Soup gets spilled on a delivery robot's deck, and the electronics lie right under a screwed hatch. Please design the seal between hatch and deck.

The hatch lies in a recess with corners, from the robot's centre datum, at x −187, y ±199; x 221, y ±199; x 221, y ±126; and x 155, y ±35. The corners are rounded, 20 to 43 mm. The sealing ledge runs all round, from 12 to 19 mm inside that outline. With the screws tight, the hatch's flat underside is 2 mm above the ledge. The screws stand outside the ledge.

Dealers open the hatch for service, so the seal must stay in place and close again. Room temperature, 0 to 40 °C. One per robot, 3,000 a year.

The gap is 2 mm, so I take 3 mm foam, a soft closed-cell EPDM: squeezed by a third, it follows small waves in the moulded ledge without bowing the hatch. Open-cell foam won't do, as at this squeeze it still soaks up soup and lets it through.

The ring is 6 mm wide on the 7 mm ledge. Its inner edge lies flush with the ledge's, and 1 mm stays free outside for placing it by hand. It is cut in one piece and has no joint that could leak. As the hatch screws stand outside the ring, water that creeps past a screw still meets the seal.

The outline is a flat contour with rounded corners, which a laser cuts from sheet without a die. An adhesive back holds it to the deck when the hatch is lifted.

The model, in build123d:

```python
"""Hatch gasket."""

from build123d import *

HATCH = [(-187, 199, 43), (221, 199, 40), (221, 126, 24), (155, 35, 20)]  # half outline of the hatch's recess: x, y, corner radius
HATCH_SEAT = 12
HATCH_RIM = 19
GASKET_T = 3


def both(half):
    """A whole outline from its left half."""
    return [*half, *((x, -y, *rest) for x, y, *rest in reversed(half))]


def rounded_polygon(corners, inset=0.0):
    """A face through corners (x, y, radius)."""
    turn = sum(a[0] * b[1] - a[1] * b[0] for a, b in zip(corners, [*corners[1:], corners[0]]))
    with BuildSketch(mode=Mode.PRIVATE) as outline:
        Polygon(*[c[:2] for c in corners[::1 if turn > 0 else -1]], align=None)
        for x, y, radius in corners:
            if radius:
                fillet(outline.vertices().sort_by_distance((x, y, 0))[0], radius)
        if inset:
            offset(amount=-inset)
    return outline.sketch.face()


with BuildPart() as gasket:
    with BuildSketch():
        add(rounded_polygon(both(HATCH), HATCH_SEAT + 1))
        add(rounded_polygon(both(HATCH), HATCH_RIM), mode=Mode.SUBTRACT)
    extrude(amount=GASKET_T)

result = gasket.part
```
